The mechanism of a hand gauge lies in a round cavity. This ring carries a thin disc that closes it. Depths run down from the frame's flat seat.

- Seat: a raised round pad, 58 mm across.
- Bore: 52 mm H7, 4.9 mm deep, then 51.5 mm. Its mouth tapers from 53.0 to 52 mm over the first 0.9 mm, to lead the O-ring in. From 1.1 to 3.4 mm deep an undercut widens downward from 52 to 53.1 mm.
- Seal: O-ring 49 x 2, which is to spring into the undercut and hold the cover.
- Disc: 54 mm across, 0.91 mm thick, bonded in. Its face must be protected from scuffing.
- A screw head inside the cavity reaches up to 5.0 mm below the seat, close to the wall.
- The owner's fitter opens it with a thin blade, without marking the frame.
- Coolant splashes; 1,500 a year.

The O-ring does the holding as well as the sealing, so the ring needs no screws. Its spigot is 51.9 mm across and 4.6 mm long, which stops 0.4 mm above the screw head. The groove, 49.3 mm at its floor and 2.5 mm wide, is centred 2.25 mm deep. There the O-ring presses on the undercut's slope and draws the cover down.

The edge is 58 mm across, like the pad. Its lowest 0.6 mm is cut back to 55.6 mm, which leaves a gap where a blade can lift the cover.

On top, a 54.5 mm recess takes the disc with its face 0.2 mm below the rim, so the rim takes the scuffs. The outer edge has a 1.3 mm radius for the hand. The 46 mm opening saves weight and leaves 1.65 mm of wall behind the groove. It carries almost no load, so it is turned from aluminium 6061-T6 and anodised.

The model, in FreeCAD:

```python
"""Cover rim."""

import FreeCAD as App
import Part
from FreeCAD import Vector

COVER_D = 58
DISC_D = 54
RIM_H = 2.5
DISC_T = 0.91
RIM_BORE = 46
SEAT_D = 52
SEAT_L = 4.6
SEAT_PLAY = 0.1
DISC_SEAT_D = DISC_D + 0.5
DISC_SEAT_Z = RIM_H - DISC_T - 0.2
SEAL_D, SEAL_Z, SEAL_W = 49.3, -2.25, 2.5  # the rim's groove for an O-ring 49 x 2
PRY_D, PRY_H = 55.6, 0.6  # a gap under the rim's edge, where a blade lifts the cover off
BREAK = 0.3

rim = Part.makeCylinder(COVER_D / 2, RIM_H - PRY_H, Vector(0, 0, PRY_H))
rim = rim.makeFillet(1.3, [e for e in rim.Edges if e.CenterOfMass.z > RIM_H - 0.01])

pry = Part.makeCylinder(PRY_D / 2, PRY_H)

seat = Part.makeCylinder((SEAT_D - SEAT_PLAY) / 2, SEAT_L, Vector(0, 0, -SEAT_L))
seat = seat.makeChamfer(BREAK, [e for e in seat.Edges if e.CenterOfMass.z < -SEAT_L + 0.01])

groove_base = Vector(0, 0, SEAL_Z - SEAL_W / 2)
groove = Part.makeCylinder(SEAT_D / 2, SEAL_W, groove_base).cut(
    Part.makeCylinder(SEAL_D / 2, SEAL_W, groove_base)
)

bore = Part.makeCylinder(RIM_BORE / 2, SEAT_L + RIM_H + 2, Vector(0, 0, -SEAT_L - 1))
disc_seat = Part.makeCylinder(DISC_SEAT_D / 2, RIM_H, Vector(0, 0, DISC_SEAT_Z))

result = rim.fuse(pry).fuse(seat.cut(groove)).cut(bore).cut(disc_seat)
Part.show(result)
```
